A folding drone arm is held open by a hinged gate that closes behind it. An M8 set screw through the gate carries the flight load onto the arm. What's missing is something soft beside that screw, to keep a light preload on the gate so that its catch doesn't rattle.

The gate's inner face is 16 mm wide and over 80 mm long. It is forged with 1.5° of draft, so it falls away by 0.2 mm from its middle line to each long edge. The screw comes through its middle. Facing it is the arm's sleeve, a 58 mm cylinder that lies across the gate's length. Where the screw meets it, the sleeve has a flat land level with its crest, 18 mm along the arm and 8 mm across. With the gate shut, 2 mm remain between the face's middle line and the cylinder's crest. The gate is opened by hand at every flight site, in rain, dust and frost down to -20 °C. 8,000 a year, four per aircraft.

A flat piece of rubber is enough, because the screw takes the real load. EPDM stands weather and frost, and die-cutting from 2.5 mm sheet gives outline and hole in one stroke.

In the 2 mm gap the sheet would be squeezed by 0.5 mm on the gate's middle line, but over the land the screw's hole takes that line out. Beside the hole the gate's draft leaves 0.5 − 4.2 × tan 1.5° = 0.4 mm, about a sixth of the thickness, and at the long edges 0.3 mm. That preloads the catch while a hand can still close the gate. Beyond the land the sleeve is round, so the squeeze fades to nothing within about 5 mm either side of its crest: √(29² − 28.5²) = 5.4 mm. The rest of the 30 mm length is there for the glue.

The pad is 15 mm wide, half a millimetre inside each edge of the gate, so nothing hangs over to be peeled off. An 8.4 mm hole clears the M8 screw, which can be reset with the pad in place. The corners are rounded to 2 mm.

CAD program (build123d, mm):

```python
"""Gate pad. It lies round the gate's screw, squeezed by about a sixth, and keeps the catch from rattling."""

from build123d import *

def block(plane, length, width, depth, radius=0, draft=0, mode=Mode.ADD):
    """A rectangle on the plane, drawn along its normal (against it, if depth is negative) with draft."""
    with BuildSketch(plane) as outline:
        RectangleRounded(length, width, radius) if radius else Rectangle(length, width)
    return extrude(outline.sketch, depth, taper=draft, mode=mode)


GATE_SCREW = (8, 16)                                    # set on the arm's land until the catch just drops; it takes the arm's 1.9 kN
GATE_PAD, GATE_PAD_HOLE = (30, 15, 2.5), GATE_SCREW[0] + 0.4

with BuildPart() as pad:
    block(Plane.XY, *GATE_PAD, 2)
    Hole(GATE_PAD_HOLE / 2)

result = pad.part
```
